This part is the working tip of a small vacuum gripper: it seals on a smooth component, lifts it and passes air to the holder above.

Heights are from the holder's flat end face.
- Above: a smooth socket, 3.0 mm bore, 5 mm deep, chamfered 0.3 mm, with air through its floor. The part must grip and seal there, go in by hand and stay put under a 4 bar release pulse.
- Below: it meets the work 3.5 to 5 mm down, inside a free circle of 5 mm.
- Work is flat, up to 5° out of square, or curved down to 10 mm radius, sometimes oily.
- Loads at 0.7 bar of vacuum: 0.46 N downwards or, on dry work, 0.5 N sideways.
- Clear air passage once fitted: 0.7 mm or more.
- Temperature: −10 to 70 °C.
- Tolerance that the maker holds on small diameters: ±0.08 mm.

Yearly need: 50,000.

Sealing at both ends and gripping a smooth socket suit one piece of soft rubber. I compression mould it in nitrile, 50 Shore A, which stands the oil.

The lip is 4.0 mm with a 0.25 mm land, so it seals on 3.5 mm and holds 9.6 mm² × 0.07 MPa = 0.67 N. The dish is 0.5 mm deep; a 10 mm radius rises only 0.15 mm into it. A 2.6 mm neck lets the lip tilt.

The stem is 3.25 mm, so at ±0.08 mm it always has at least 0.17 mm of squeeze. Its 1.2 mm bore narrows to an estimated 0.9 mm when fitted, and the thick wall is there to keep release air from getting behind it. That needs a test at 4 bar. The stem must be fitted wet with clean water, at a push of about 3 N, so that it can slide and lengthen as it is squeezed; dry, it bunches and stops short of its shoulder.

A 4.0 mm collar gives a finger grip, and its shoulder sets the 4.0 mm reach. The mould parts square to the axis, at the ring step, the shoulder and the rim's upper edge, so no seam crosses the sealing land.

The model, in CadQuery:

```python
"""Cup, stem up. The lip lies on z = 0; the holder's end face is at z = 4, on the shoulder."""

import cadquery as cq
from math import radians, tan

LIP_D = 4.0
RIM_H = 0.2
SKIRT_H = 1.0
LAND_W = 0.25  # sealing land under the rim
DISH_DEPTH = 0.5  # a plain cone up to the bore; a ball of R10 rises 0.15 into it
NECK_D = 2.6
NECK_FOOT_R = 0.2
NECK_TOP_R = 0.5  # blend under the collar
COLLAR_D = 4.0
COLLAR_H = 1.9
COLLAR_EDGE_R = 0.2
UNDERSIDE_ANGLE = 30  # cone from the neck out to the collar
SHOULDER_Z = 4.0
SEAM_W = 0.05  # ridge round the shoulder's edge, where the mould parts
SEAM_H = 0.15
SOCKET_D = 3.0  # the holder's bore, 5 deep with a 0.3 chamfer
STEM_OVERSIZE = 0.25
STEM_D = SOCKET_D + STEM_OVERSIZE
STEM_L = 4.3
STEM_ROOT_R = 0.2
BORE_D = 1.2
MOUTH_D = 1.3  # in the nose
NOSE_TAPER_L = 0.4  # cone from the bore up to the mouth
NOSE_L = 0.7
NOSE_R = 0.9
RING_STEP = 0.05
BEAD_D = 1.8
BEAD_H = 0.2
HEIGHT = SHOULDER_Z + STEM_L
RING_Z = HEIGHT - NOSE_L
NOSE_D = STEM_D - 2 * RING_STEP
NOSE_Z = HEIGHT - BEAD_H
SEAM_D = COLLAR_D + 2 * SEAM_W
COLLAR_Z = SHOULDER_Z - COLLAR_H
NECK_TOP_Z = COLLAR_Z - (COLLAR_D - NECK_D) / 2 * tan(radians(UNDERSIDE_ANGLE))


def ring_edge(part, d, z):
    """The circular edge of that diameter at that height."""
    return part.edges("%CIRCLE").filter(
        lambda e: abs(e.Center().z - z) < 1e-6 and abs(2 * e.radius() - d) < 1e-6
    )


def air_passage():
    """Half section of the dish, the bore and the mouth."""
    return (
        cq.Workplane("XZ")
        .polyline([
            (0, 0), (LIP_D / 2 - LAND_W, 0), (BORE_D / 2, DISH_DEPTH),
            (BORE_D / 2, RING_Z), (MOUTH_D / 2, RING_Z + NOSE_TAPER_L),
            (MOUTH_D / 2, HEIGHT), (0, HEIGHT),
        ])
        .close()
    )


# Rim, skirt, neck, collar with its seam, and stem
cup = (
    cq.Workplane("XZ")
    .polyline([
        (0, 0), (LIP_D / 2, 0), (LIP_D / 2, RIM_H),
        (NECK_D / 2, SKIRT_H), (NECK_D / 2, NECK_TOP_Z),
        (COLLAR_D / 2, COLLAR_Z), (COLLAR_D / 2, SHOULDER_Z - SEAM_H),
        (SEAM_D / 2, SHOULDER_Z - SEAM_H + SEAM_W), (SEAM_D / 2, SHOULDER_Z),
        (STEM_D / 2, SHOULDER_Z), (STEM_D / 2, RING_Z), (0, RING_Z),
    ])
    .close()
    .revolve(360, (0, 0, 0), (0, 1, 0))
)

# Nose and bead
nose = (
    cq.Workplane("XZ")
    .moveTo(0, HEIGHT)
    .lineTo(BEAD_D / 2 - BEAD_H, HEIGHT)
    .radiusArc((BEAD_D / 2, NOSE_Z), BEAD_H)
    .radiusArc((NOSE_D / 2, RING_Z), NOSE_R)
    .lineTo(0, RING_Z)
    .close()
    .revolve(360, (0, 0, 0), (0, 1, 0))
)
cup = cup.union(nose)

# Suction dish and air passage
cup = cup.cut(air_passage().revolve(360, (0, 0, 0), (0, 1, 0)))

# Blends
cup = ring_edge(cup, NECK_D, SKIRT_H).fillet(NECK_FOOT_R)
cup = ring_edge(cup, NECK_D, NECK_TOP_Z).fillet(NECK_TOP_R)
cup = ring_edge(cup, COLLAR_D, COLLAR_Z).fillet(COLLAR_EDGE_R)
cup = ring_edge(cup, STEM_D, SHOULDER_Z).fillet(STEM_ROOT_R)

result = cup
```
